The wrist of a palletizing arm hangs on the forearm's tip between two cheeks and swings there through about 120°. We need the shaft of that pivot.

From the middle of the joint, to both sides:
- the forearm's tip, to 55, bore 35 H7, with an M10 set screw from its end face that can press on the shaft
- a loose spacer ring, from 55 to 67
- a tapered bearing, bore 35, from 67 to 85, whose inner ring must slide when its preload is set
- a closed cover, with room to 93

The shaft stays fast in the forearm. Each bearing may load it with 6 kN in an emergency stop. It is pushed in from one side with the wrist already in place; the bearings follow from both sides. Grease inside, dust outside. 120 a year.

Everything on this shaft has a 35 mm bore, and it has to pass through one cheek and the whole tip. A cylinder without head or step does that and can go in from either side.

It is 34.98 in diameter over its full length. That slides through the tip and lets the inner rings move while the preload is set. One size means one grinding pass without a change of set-up.

At 170 long it ends level with the bearings' outer faces, so the rings are fully carried and the covers stay clear by 8. Chamfers of 1 lead it in.

Bending is small: 6,000 N at 21 mm from the tip's face, over 4,200 mm³, is 30 MPa. I still choose 42CrMo4, quenched and tempered, because a set screw presses on it and would dent a soft shaft more deeply. That alone doesn't prevent a burr: the screw has 45 HRC, the shaft about 30, and a burr on the round jams in the bore when the shaft has to come out.

So the shaft has a flat for the screw at the middle of its length, 0.5 deep and 12 long. That is 8.3 wide, enough for the screw's point of 7, and keeps the burr below the round, which still stands 0.15 above the flat at the point's edge. The shaft goes in with its flat toward the screw; it can be seen through the screw's hole.

The part in build123d (millimetres):

```python
"""Wrist shaft."""

import math
from collections import namedtuple
from build123d import *

LEAD_IN = 0.5
RAMP, RAMP_ANGLE = 3, 30  # leads an O-ring into its bore
PITCH = {3: 0.5, 4: 0.7, 5: 0.8, 6: 1, 8: 1.25, 10: 1.5, 12: 1.75, 16: 2}
TAP_DRILL = {3: 2.5, 4: 3.3, 5: 4.2, 6: 5, 8: 6.8, 10: 8.5, 12: 10.2, 16: 14}
CLEAR = {3: 3.4, 4: 4.5, 5: 5.5, 6: 6.6, 8: 9, 10: 11, 12: 13.5, 16: 17.5}
SUNK_HEAD = 2.24  # ISO 10642, times the thread
Bearing = namedtuple("Bearing", "bore d wide")
WRIST_BEARING = Bearing(35, 62, 18)
WRIST_BEARING_AT = 67
SCREW_FLAT = (0.5, 12)  # depth and length; keeps the set screw's burr below the round


def outline(corners, z=0, inset=0):
    """A closed outline, anticlockwise through corners (x, y, radius), moved inward by inset."""
    points, bends = [Vector(c[0], c[1], z) for c in corners], []
    for k, point in enumerate(points):
        come, go = (point - points[k - 1]).normalized(), (points[(k + 1) % len(points)] - point).normalized()
        turn = math.atan2(come.cross(go).Z, come.dot(go))
        side, left = math.copysign(1, turn), Vector(0, 0, 1).cross(come + go).normalized()
        point += left * (inset / math.cos(turn / 2))
        radius = max(corners[k][2] - side * inset, 1) if corners[k][2] else 0
        reach = radius * math.tan(abs(turn) / 2)
        bends.append((point - come * reach, point + left * (side * radius * (1 / math.cos(turn / 2) - 1)), point + go * reach))
    edges = []
    for (start, middle, end), after in zip(bends, bends[1:] + bends[:1]):
        if (end - start).length > 1e-6:
            edges.append(Edge.make_three_point_arc(start, middle, end))
        if (after[0] - end).length > 1e-6:
            edges.append(Edge.make_line(end, after[0]))
    return Wire(edges)


def turned(profile):
    """A solid of revolution about Z through corners (radius, z) or (radius, z, rounding)."""
    return Solid.revolve(Face(outline([(*p, 0)[:3] for p in profile])).rotate(Axis.X, 90), 360, Axis.Z)


# axis: the tool's; points: the other two coordinates; the tool goes from top to floor.
Cut = namedtuple("Cut", "kind name axis points d top floor rough pitch", defaults=[0, 0])


def planed(name, axis, point, size, top, floor):
    return Cut("plane", name, axis, [point], size, top, floor)


def in_space(axis, point, level):
    u, v = point
    return Vector({"X": (level, u, v), "Y": (u, level, v), "Z": (u, v, level)}[axis])


def tool_way(cut):
    return in_space(cut.axis, (0, 0), math.copysign(1, cut.top - cut.floor))


def pilot_hole(cut):
    """Diameter and full depth of the drill that a hole starts with."""
    depth = abs(cut.top - cut.floor)
    if cut.kind == "tap":
        return TAP_DRILL[cut.d] if cut.pitch == PITCH[cut.d] else cut.d - cut.pitch, depth + 3 * cut.pitch
    if cut.kind == "ream":
        return cut.d - (0.2 if cut.d < 13 else 0.5), depth + 0.5
    return CLEAR[cut.d] if cut.kind == "countersink" else cut.d, depth


def machine(cuts):
    """Takes these features off the part that is being built."""
    for cut in cuts:
        depth = abs(cut.top - cut.floor)
        if cut.kind == "plane":
            a, b = (in_space(cut.axis, (cut.points[0][0] + s * cut.d[0] / 2, cut.points[0][1] + s * cut.d[1] / 2), level) for s, level in ((-1, cut.top), (1, cut.floor)))
            add(Solid.make_box(*(abs(v) for v in b - a), Plane(tuple(map(min, zip(a, b))))), mode=Mode.SUBTRACT)
            continue
        r, (drill, drill_depth) = cut.d / 2, pilot_hole(cut)
        point = [(0, -drill_depth - 0.3 * drill), (drill / 2, -drill_depth)]
        side = {"seat": [(0, -depth), (r, -depth), (r, -LEAD_IN), (r + LEAD_IN, 0)],
                "ring seat": [(0, -depth), (r, -depth), (r, -RAMP), (r + RAMP * math.tan(math.radians(RAMP_ANGLE)), 0)],
                "drill": [*point, (r, 0)],
                "fixture": [*point, (r, 0)],
                "countersink": [*point, (drill / 2, drill / 2 - SUNK_HEAD * r), (SUNK_HEAD * r, 0)],
                "tap": [*point, (drill / 2, -depth), (r, -depth), (r, 0)],
                "ream": [*point, (drill / 2, -depth), (r, -depth), (r, 0)]}.get(cut.kind, [(0, -depth), (r, -depth), (r, 0)])
        tool = turned([(r + depth, -2 * depth), (r + depth, depth), (r - 2 * depth, depth)] if cut.kind == "edge" else [*side, (0, 0)])
        add([Plane(in_space(cut.axis, p, cut.top), z_dir=tool_way(cut)).location * tool for p in cut.points], mode=Mode.SUBTRACT)


Round = namedtuple("Round", "outside inside cuts", defaults=[(), ()])


def broken(corners, hollow=False):
    """A turned contour (radius, z) with its chamfers."""
    points = [Vector(d / 2, z) for d, z, *_ in corners]
    toward = Vector(1 if hollow else -1, 0)
    path, out = [points[0] + toward, *points, points[-1] + toward], []
    for k, corner in enumerate(corners):
        size = corner[2] if len(corner) > 2 else 0
        near = [points[k] + (path[k + s] - points[k]).normalized() * size for s in (0, 2)] if size else [points[k]]
        out += [(p.X, p.Y) for p in near]
    return out


WRIST_END = WRIST_BEARING_AT + WRIST_BEARING.wide
WRIST_SHAFT = Round([(WRIST_BEARING.bore - 0.02, -WRIST_END, 1), (WRIST_BEARING.bore - 0.02, WRIST_END, 1)],
                    cuts=[planed("screw flat", "X", (0, 0), (10, SCREW_FLAT[1]), WRIST_BEARING.bore / 2 + 1, (WRIST_BEARING.bore - 0.02) / 2 - SCREW_FLAT[0])])
shape = WRIST_SHAFT

outside = broken(shape.outside)
inside = broken(shape.inside, True) if shape.inside else []
low, high = outside[0][1], outside[-1][1]
with BuildPart() as part:
    with BuildSketch(Plane.XZ):
        Polygon((0, low), *outside, (0, high), align=None)
        if inside:
            Polygon((0, inside[0][1]), *inside, (0, inside[-1][1]), align=None, mode=Mode.SUBTRACT)
    revolve(axis=Axis.Z)
    machine(shape.cuts)

result = part.part
```
